The last turning piece inside the robot's wrist joins a bevel gear at its rear to the tool flange in front, and lets the paint hoses through a clear 70 mm bore. z runs forwards along its axis from the crossing with the axis before.

- Bearing 90 × 106 × 8 at z 46 to 54, pushed on from the rear.
- Gear: slides over a 90 journal from z 38.5, with six M4 on an 82.5 circle, first at 30°, entering 5.5, and two 3 × 12 spring pins at 0° and 180°. It clamps the bearing's inner ring through a shim picked from 0.3 to 0.7, and stands as far off the part's rear face.
- Lip seal for a 95 shaft at z 76 to 82.
- Tool flange: seats at z 86, centred on 95 over the last 3 mm; six M5 on an 82 circle, first at 30°, entering 7, and one 3 × 12 pin at radius 40, 0°.
- A fixed hose liner, 74 across, enters from the rear to z 56, with a rod seal 74 × 81.5 × 3.2 round it at z 50.

Torque peaks at 60 N m. 120 a year.

Everything here is round about one axis, so I turn it from C45. The steel holds short threads in thin walls. It is blackened against rust. Plain, it is too soft for the lip seal: C45 has about 200 HB, which is under 20 HRC, and the seal's track needs 45 HRC. So I have the 95 body induction-hardened to 50 HRC from z 74 to 83, about 1 mm deep, and then plunge-ground there to Ra 0.2 to 0.8. The hardening comes before the M5 holes are drilled: they reach in under the track and leave 4 mm of wall, of which the inner 3 stay soft.

Outside there are two diameters. The 90 journal takes gear and bearing from the rear, and the 95 body in front of it is at once the bearing's shoulder, the seal's track and the tool flange's pilot.

Inside, the bore is 75 up to z 57.5, which leaves the 74 liner 0.5 all round and 1.5 at its end. From there it is 70, flush with the liner's hose way. The seal's groove leaves 4.25 mm of wall under the journal.

The M4 threads are 7 deep, and their drill points stop short of that groove. The M5 threads are 8.5 deep. Pins carry the torque if the screws slip: the single front one bears 3.2 kN in single shear, × 0.040 = 126 N m, against 60.

The part in build123d (millimetres):

```python
"""Flange hub."""

import functools
import math
from typing import NamedTuple
from build123d import *

BEND_LENGTH = 115.5
LEAD_IN = 0.5
SPRING_PINS = {3: (12, 0.6, 6.32), 8: (40, 1.5, 42.76)}  # ISO 8752 by diameter: length, wall, kN in double shear
PITCH = {3: 0.5, 4: 0.7, 5: 0.8, 6: 1, 8: 1.25, 10: 1.5, 12: 1.75, 16: 2}
WRIST_BORE_R, LINER_WALL, LINER_PLAY = 35, 2, 0.5
SHIM = 0.5  # shims are picked from 0.3 to 0.7, and the middle one is drawn
SMALL_BEVEL_BACK = -38
BEARING_90 = (45, 53)
INNER_BEARING_Z = -54
SHOULDER_OUT = 2.5
BORE_SEAL = (40.75, 50, 3.2)  # groove of a seal on the liners: its radius, how far from where two axes meet, its width
FLANGE_Z = (83, 102)
MARK_W = 4


def sin(degrees):
    return math.sin(math.radians(degrees))


def cos(degrees):
    return math.cos(math.radians(degrees))


def tan(degrees):
    return math.tan(math.radians(degrees))


def polar(r, angle):
    return (r * cos(angle), r * sin(angle))


def bolt_circle(count, r, first=None):
    """Evenly spaced points; unless told otherwise they straddle the x axis."""
    first = 180 / count if first is None else first
    return [polar(r, first + k * 360 / count) for k in range(count)]


def outline(*corners):
    """A face through corners (x, y) or (x, y, corner radius)."""
    points = [Vector(c[0], c[1]) for c in corners]
    edges, ends = [], []
    for k, (p, corner) in enumerate(zip(points, corners)):
        radius = corner[2] if len(corner) > 2 else 0
        back, on = (points[k - 1] - p).normalized(), (points[(k + 1) % len(points)] - p).normalized()
        half = math.acos(max(-1, min(1, back.dot(on)))) / 2
        ends.append((p + back * radius / math.tan(half), p + on * radius / math.tan(half)) if radius else (p, p))
        if radius:
            edges.append(Edge.make_three_point_arc(ends[k][0], p + (back + on).normalized() * radius * (1 / math.sin(half) - 1), ends[k][1]))
    edges += [Edge.make_line(a[1], b[0]) for a, b in zip(ends, ends[1:] + ends[:1]) if (a[1] - b[0]).length > 1e-6]
    face = Face(Wire.combine(edges, 1e-5)[0])
    return face if face.normal_at().Z > 0 else -face


def inset(face, by):
    """The face with its edge moved inward; a negative figure moves it outward."""
    moved = Face(face.outer_wire().offset_2d(-by, Kind.INTERSECTION)) if by else face
    return moved if moved.normal_at().Z > 0 else -moved


def notch(x, y, angle, r, reach=70, corner=3):
    """A screw pocket, round about (x, y) and open toward the angle."""
    return Pos(x, y) * Rot(0, 0, angle) * outline((-r, -r, r), (reach, -r, corner), (reach, r, corner), (-r, r, r))


def pad(plane, face, z0, z1, draft=0, mode=Mode.ADD):
    """Extrudes a sketch between two levels of a plane; with draft it narrows toward z1."""
    if draft < 0:
        face, z0, z1, draft = inset(face, abs(z1 - z0) * tan(draft)), z1, z0, -draft
    if draft:
        solid = Solid.extrude_taper(face, (0, 0, abs(z1 - z0)), draft)
        add(plane.offset(z0).location * (solid if z1 > z0 else solid.mirror(Plane.XY)), mode=mode)
    else:
        extrude(plane.offset(z0).location * face, z1 - z0, dir=plane.z_dir, mode=mode)


def half_section(profile, chamfer_by=0):
    """The face of a profile [(r, z) or (r, z, radius), ...], its square outside corners chamfered."""
    points = [Vector(p[0], p[1]) for p in profile]
    hand = sum(a.cross(b).Z for a, b in zip(points, points[1:] + points[:1]))
    corners = []
    for k, p in enumerate(points):
        back, on = points[k - 1] - p, points[(k + 1) % len(points)] - p
        square = abs(back.normalized().dot(on.normalized())) < 0.2 and on.cross(back).Z * hand > 0
        if chamfer_by and square and p.X > 0 and len(profile[k]) == 2 and min(back.length, on.length) > 2.9 * chamfer_by:
            corners += [tuple(p + way.normalized() * chamfer_by)[:2] for way in (back, on)]
        else:
            corners.append(profile[k])
    return outline(*corners)


def turn(profile, plane=Plane.XY, mode=Mode.ADD, chamfer_by=0):
    """Revolves a profile about the plane's normal."""
    revolve(plane.location * Plane.XZ.location * half_section(profile, chamfer_by), Axis(plane.origin, plane.z_dir), mode=mode)


def ring(r0, r1, z0, z1):
    return [(r0, z0), (r1, z0), (r1, z1), (r0, z1)]


class Holes(NamedTuple):
    """A pattern of like holes, from level `mouth` to level `end` along a plane's normal."""
    plane: Plane
    at: list
    mouth: float
    end: float
    d: float  # the hole's diameter, or the thread's
    kind: str = "through"  # "through", "blind", "tapped" (blind), "tapped through", "reamed" (blind) or "reamed through"
    sink: tuple = (0, 0)  # counterbore: diameter, depth
    fine: float = 0  # pitch, if not the coarse one

    @property
    def pitch(self):
        return self.fine or PITCH[self.d]

    @property
    def drill(self):
        if "tapped" not in self.kind:
            return self.d - 0.2 * ("reamed" in self.kind)
        core = self.d - self.pitch + 0.02
        return round(core, 1) if core < 13 else round(2 * core) / 2

    @property
    def depth(self):
        return abs(self.end - self.mouth)

    @property
    def drilled_depth(self):
        return self.depth + {"tapped": 2 * self.pitch if self.kind == "tapped" else 0, "reamed": 0.5}.get(self.kind, 0)

    def mouths(self, deeper=0):
        """A place at each mouth, with +z out of the hole."""
        flip = Rot(180 * (self.end > self.mouth), 0, 0)
        return [self.plane.location * Pos(x, y, self.mouth) * flip * Pos(0, 0, -deeper) for x, y in self.at]

    @property
    def seats(self):
        """Where the screws' heads bear."""
        return self.mouths(self.sink[1])

    @property
    def threads(self):
        return [{"male": False, "d": self.d, "pitch": self.pitch, "from": list(a.position), "to": list(b.position)}
                for a, b in zip(self.mouths(), self.mouths(self.depth))]


def drill(*patterns):
    """Cuts the holes; a blind one ends in the point of a 140 degree drill."""
    tools = []
    for holes in patterns:
        r, (sink_d, sunk), deep = holes.d / 2, holes.sink, holes.drilled_depth
        profile = [(0, 0), *([(sink_d / 2, 0), (sink_d / 2, -sunk), (r, -sunk)] if sunk else [(r, 0)]), (r, -holes.depth)]
        if "through" in holes.kind:
            profile += [(0, -holes.depth)]
        else:
            profile += [(holes.drill / 2, -holes.depth), (holes.drill / 2, -deep)] * (holes.kind != "blind") + [(0, -deep - holes.drill / 2 * tan(20))]
        tool = Solid.revolve(Plane.XZ * outline(*profile), 360, Axis.Z)
        tools += [place * tool for place in holes.mouths()]
    add(tools, mode=Mode.SUBTRACT)


def pin_holes(plane, at, face, way, d):
    """For spring pins that stand half their length in a joint face."""
    return Holes(plane, at, face, face + way * (SPRING_PINS[d][0] / 2 + 1), d, "blind")


def zero_notch(mark):
    pad(mark.plane, notch(0, mark.r + MARK_W / 2, 90, MARK_W / 2, 20, 0), mark.face, mark.floor, mode=Mode.SUBTRACT)


def turned(profile, *holes, grooves=(), mark=None):
    with BuildPart() as piece:
        turn(profile, chamfer_by=LEAD_IN)
        for levels in grooves:
            turn(ring(0, BORE_SEAL[0], *levels), mode=Mode.SUBTRACT)
        if holes:
            drill(*holes)
        if mark:
            zero_notch(mark)
    return piece.part


LINER_R = WRIST_BORE_R + LINER_WALL
KNUCKLE_END = 56
LINER_ROOM, LINER_END = LINER_R + LINER_PLAY, -KNUCKLE_END - 3 * LINER_PLAY
INNER_SHOULDER_R = BEARING_90[0] + SHOULDER_OUT
TUBE_END, TUBE_BOLT_R = SMALL_BEVEL_BACK - SHIM, (LINER_ROOM + BEARING_90[0]) / 2
TUBE_BOLTS, TUBE_PINS = bolt_circle(6, TUBE_BOLT_R), bolt_circle(2, TUBE_BOLT_R, 0)


def tube_end_holes(face, way):
    """Threads and pin holes for a small bevel gear."""
    return Holes(Plane.XY, TUBE_BOLTS, face, face + way * 7, 4, "tapped"), pin_holes(Plane.XY, TUBE_PINS, face, way, 3)


SEAL_GROOVES = [(BORE_SEAL[1], BORE_SEAL[1] + BORE_SEAL[2]), (BEND_LENGTH - BORE_SEAL[1] - BORE_SEAL[2], BEND_LENGTH - BORE_SEAL[1])]
TUBE_REAR_HOLES = tube_end_holes(-TUBE_END, 1)
FLANGE_SEAT, FLANGE_BOLTS, FLANGE_PINS = FLANGE_Z[0] + 3, bolt_circle(6, 41), [polar(40, 0)]
# the lip seal's track, z 74 to 83 on the 95 body, is induction-hardened to 50 HRC before the holes are drilled, and then plunge-ground
FLANGE_HUB = [(LINER_ROOM, -TUBE_END), (BEARING_90[0], -TUBE_END), (BEARING_90[0], -INNER_BEARING_Z), (INNER_SHOULDER_R, -INNER_BEARING_Z), (INNER_SHOULDER_R, FLANGE_SEAT),
              (WRIST_BORE_R, FLANGE_SEAT), (WRIST_BORE_R, -LINER_END), (LINER_ROOM, -LINER_END)]
FLANGE_HUB_HOLES = Holes(Plane.XY, FLANGE_BOLTS, FLANGE_SEAT, FLANGE_SEAT - 8.5, 5, "tapped"), pin_holes(Plane.XY, FLANGE_PINS, FLANGE_SEAT, -1, 3)


@functools.cache
def make_flange_hub():
    return turned(FLANGE_HUB, *TUBE_REAR_HOLES, *FLANGE_HUB_HOLES, grooves=SEAL_GROOVES[:1])


result = make_flange_hub()
```
